Work and fixtures for a glue robot are bolted to this surface, and the operator touches the needles off on it, so it must be flat and return to the same place after removal.

It rests on two upright bars, each 10 wide and 110 long, 150 apart between centres. Each bar has M5 threads 43 either side of its middle and a 4 mm dowel standing 5 proud at its middle. Between the bars, a fixed sheet cover lies 3.5 below their tops. Customers' fixtures use M4 screws at multiples of 25 mm from the centre. The load is 10 kg, placed anywhere between the bars; sag should stay below 0.03 mm.

The needles reach 95 behind the centre and well beyond that in front. Glue gets wiped off daily. Yearly need: 300.

Sag over the 150 span sets the thickness. In 6061-T6, 8 mm thick and 140 long, I is 140 x 8³/12 = 5,970 mm⁴, and 100 N spread along the middle gives 100 x 150³/(48 x 69,000 x 5,970) = 0.017 mm. A load at one free edge sags more: for a plate resting freely on both bars, 100 N at the middle of that edge gives about 0.061 x 100 x 150² x 12 x (1 - 0.33²)/(69,000 x 8³) = 0.042 mm, which misses the 0.03 by 0.012. So the plate is 10 thick: with 10³ in place of 8³, the edge sags 0.021 mm and the middle 0.009. The bars end 15 short of that edge, which the sum leaves out, so the edge is still to be tested.

The plate is 140 x 176. Its rear edge, 70 from the centre, lies within the needles' 95, and its sides overhang the bars by 8. It is milled on both faces for flatness and anodised, so that it wipes clean.

Four M5 heads sink into counterbores, leaving the top clear for fixtures. One dowel enters a round hole and the other a slot 1 mm longer than wide. The first locates and the second only stops rotation, so the spacing of the bars can't jam the table.

Twenty-five through-threads M4, in five rows of five, stand at 25 by 25. Three rows at 50 would miss any fixture screw that stands 25 before or behind the centre. Fixture screws may come out no more than 3 below the plate, or they strike the cover.

CAD program (build123d, mm):

```python
"""Table."""

from build123d import *

RIGHT = (1, 0, 0)
BACK = (0, 1, 0)
UP = (0, 0, 1)
DOWN = (0, 0, -1)
SIDES = (-1, 1)
CUT = Mode.SUBTRACT
PITCH = {3: 0.5, 4: 0.7, 5: 0.8, 6: 1, 10: 1.5}
CLEARANCE = {3: 3.4, 4: 4.5, 5: 5.5, 6: 6.6, 10: 11}
COUNTERBORE = {3: (6.5, 3.5), 4: (8, 4.5), 5: (10, 5.5), 6: (11, 6.5)}  # diameter, depth
LEAD_IN = 0.4
PIN_SLIP = 0.02
DOWEL_SLOT = 1
RISER_V = 75
TABLE_SIZE = (140, 176, 10)  # so thick for a load at a free edge
TABLE_SCREW = 43
TABLE_GRID = 25
TABLE_DOWEL = 4


def spot(x, y, z, way=UP):
    return Plane((x, y, z), x_dir=BACK if way[0] else RIGHT, z_dir=way).location


def spots(points, z, way=UP):
    return [spot(x, y, z, way) for x, y in points]


def within(frame, places):
    return [frame * place for place in places]


def sunk(places, depth):
    return [place * Pos(0, 0, -depth) for place in places]


def around(centres, offsets):
    return [(x + dx, y + dy) for x, y in centres for dx, dy in offsets]


def corners(pitch_x, pitch_y, centre=(0, 0)):
    return around([centre], [(a * pitch_x / 2, b * pitch_y / 2) for a in SIDES for b in SIDES])


def rod(d, span, places=(Location(),), mode=Mode.ADD):
    """A cylinder along the z of each place."""
    with Locations(*sunk(places, -sum(span) / 2)):
        Cylinder(d / 2, abs(span[1] - span[0]), mode=mode)


def pad(size, radius, span, places=(Location(),), mode=Mode.ADD):
    """A rounded rectangle along the z of each place; with the full radius, a slot."""
    with BuildSketch(*[Plane(place) for place in sunk(places, -min(span))]) as sketch:
        if 2 * radius < min(size):
            RectangleRounded(*size, radius)
        else:
            SlotOverall(max(size), min(size), rotation=90 * (size[1] > size[0]))
    extrude(sketch.sketch, abs(span[1] - span[0]), mode=mode)


def drilled(places, d, depth):
    rod(d, (-depth, 0), places, CUT)


def tapped(places, size, depth, blind=False):
    """A thread at its major diameter; a blind one is drilled three pitches deeper."""
    drilled(places, size, depth)
    if blind:
        drilled(places, size - PITCH[size], depth + 3 * PITCH[size])


def coned(places, d, mouth):
    with Locations(*places):
        Cone(d / 2, mouth / 2, (mouth - d) / 2, align=(Align.CENTER, Align.CENTER, Align.MAX), mode=CUT)


def reamed(places, d, depth, blind=False):
    """With a lead-in; a blind one is drilled a little deeper."""
    drilled(places, d, depth)
    coned(places, d, d + 2 * LEAD_IN)
    if blind:
        drilled(places, round(d - 0.2, 1), depth + 0.5)


def dowel_seats(places, d, depth):
    """For two dowels: a reamed hole that locates, and a short slot toward it that only clocks."""
    hole, slot = places
    reamed([hole], d + PIN_SLIP, depth)
    toward = Plane(slot.position, x_dir=hole.position - slot.position, z_dir=slot.z_axis.direction).location
    pad((d + DOWEL_SLOT, d + PIN_SLIP), d, (-depth, 0), [toward], CUT)


def counterbored(places, size, depth):
    drilled(places, CLEARANCE[size], depth)
    drilled(places, *COUNTERBORE[size])


length, width, t = TABLE_SIZE
with BuildPart() as table:
    pad((length, width), 1.5, (0, t))
    counterbored(spots(corners(2 * TABLE_SCREW, 2 * RISER_V), t), 5, t)
    dowel_seats([spot(0, s * RISER_V, 0, DOWN) for s in SIDES], TABLE_DOWEL, t)
    tapped(within(Pos(0, 0, t), GridLocations(TABLE_GRID, TABLE_GRID, 5, 5).local_locations), 4, t)  # for fixtures

result = table.part
```
